- 200 a year, for a robot that children build and dismantle with bare hands.
- The clip holds a motor cradle's foot up against the lower edge of a side wall.
- Datum: the wall's outer face and the floor, mm.
- Wall: 5 thick, lower edge at z 17.5. Two through slots, 7.9 wide, 12.5 between centres, z 19.6–21.6.
- Foot: under the wall, z 15.1–17.5. Its underside has two notches below the slots, 2.7–5.1 inward and 0.9 deep.
- A toe on the foot, 19 wide, stands up to 2.2 outside the wall, z 15.1–19.5.
- A wheel turns 7.2 inside the outer face.
- The clip may stand out 6 at most.
- Pull: 4.3 N on the foot, away from the wall, when the robot is held upside down by one wheel.

The clip has to squeeze 4.5 mm: 2.1 mm of wall below the slots and 2.4 mm of foot. Two prongs, 1.6 mm thick, lie in the slots, and a jaw passes under the foot. The jaw ends level with the wall's inner face, 2.2 mm short of the wheel.

A 1.2 mm web joins them outside the toe, so the clip stands out only 3.6 mm. With 4.3 N at the jaw's tip, the web sees 4.3 x 8 / (20 x 1.2²/6) = 7 MPa, low for PETG.

Two barbs, 0.7 mm high, click into the foot's notches. Their heels slope at 40°, so a firm pull draws the clip off. The jaw has 0.3 mm of relief under the toe, which bears near the jaw's root in a hard pull.

It is filament-printed solid and on its side, so the jaw bends along its layers. The prongs' inner edges slope at 45° to print in that position.

CAD program (CadQuery, mm):

```python
"""Holder clip."""

import math
import cadquery as cq

LEAD = 0.5  # lead-in chamfers
BODY_W = 100
BODY_Z = 17.5
WALL = 5
FLOOR_Z = BODY_Z - 2.4
FOOT_Y = 47.6
TOE_TOP = BODY_Z + 2
CLIP_L, CLIP_T, CLIP_Z, CLIP_TOP = 20, 3.6, 13.5, 21.7
NUB_W, NUB_H = 3, 0.6
CLIP_WEB, PRONG_Z, PRONG_T, PRONG_W, PRONG_L = 1.2, 19.6, 1.6, 7.5, 4.5
JAW_L, JAW_RELIEF = WALL, 0.3  # the jaw ends with the wall, 2.25 from the wheel
BARB_L, BARB_H, BARB_HEEL = 2.2, 0.7, 40  # the heel's slope lets a firm pull draw the clip off
SIDES = (1, -1)


def both(width):
    """The two ends of a width that is centred on zero."""
    return -width / 2, width / 2


jaw = FLOOR_Z - JAW_RELIEF
pad = FOOT_Y - BODY_W / 2  # the jaw passes under the holder's foot, and bears on it with its tip only
web = CLIP_T - CLIP_WEB
prong_top = PRONG_Z + PRONG_T
profile = [
    (-JAW_L, CLIP_Z),
    (CLIP_T, CLIP_Z),
    (CLIP_T, CLIP_TOP - 0.3),
    (CLIP_T - 0.3, CLIP_TOP),
    (0, CLIP_TOP),
    (0, prong_top),  # the prongs lie in the wall's slots
    (-PRONG_L + LEAD, prong_top),
    (-PRONG_L, prong_top - LEAD),
    (-PRONG_L, PRONG_Z + LEAD),
    (-PRONG_L + LEAD, PRONG_Z),
    (0, PRONG_Z),
    (0, TOE_TOP),
    (web, TOE_TOP),
    (web, jaw),
    (pad + LEAD, jaw),
    (pad, FLOOR_Z),
    (-JAW_L, FLOOR_Z),
]
clip = (
    cq.Workplane("YZ", origin=(-CLIP_L / 2, 0, 0))
    .polyline(profile)
    .close()
    .extrude(CLIP_L)
    .edges("|X")
    .edges(cq.selectors.BoxSelector((-CLIP_L, web - 0.1, jaw - 0.1), (CLIP_L, web + 0.1, TOE_TOP + 0.1)))
    .fillet(0.5)
)

gap = CLIP_L / 2 - PRONG_W
clip = clip.cut(
    cq.Workplane("XY", origin=(0, 0, PRONG_Z))
    .polyline([(-gap, 0), (gap, 0), (gap + PRONG_L, -PRONG_L), (-gap - PRONG_L, -PRONG_L)])
    .close()
    .extrude(PRONG_T)
)

heel = -JAW_L + BARB_L
crest = heel - BARB_H / math.tan(math.radians(BARB_HEEL))
for x in both(CLIP_L - PRONG_W):  # a barb under each prong
    clip = clip.union(
        cq.Workplane("YZ", origin=(x, 0, 0))
        .polyline([(-JAW_L, FLOOR_Z), (heel, FLOOR_Z), (crest, FLOOR_Z + BARB_H), (crest - 0.3, FLOOR_Z + BARB_H)])
        .close()
        .extrude(PRONG_W / 2, both=True)
    )

slope = cq.Vector(0, 1, -NUB_H / web).normalized() * web
for end in SIDES:  # nubs that butt against the wall
    edge = end * CLIP_L / 2
    root = cq.Wire.makePolygon(
        [
            cq.Vector(edge, 0, CLIP_TOP - 1),
            cq.Vector(edge, 0, CLIP_TOP + NUB_H),
            cq.Vector(edge - end * (NUB_W - NUB_H), 0, CLIP_TOP + NUB_H),
            cq.Vector(edge - end * (NUB_W + 1), 0, CLIP_TOP - 1),
        ],
        close=True,
    )
    clip = clip.union(cq.Workplane(obj=cq.Solid.extrudeLinear(root, [], slope)))

result = clip
```
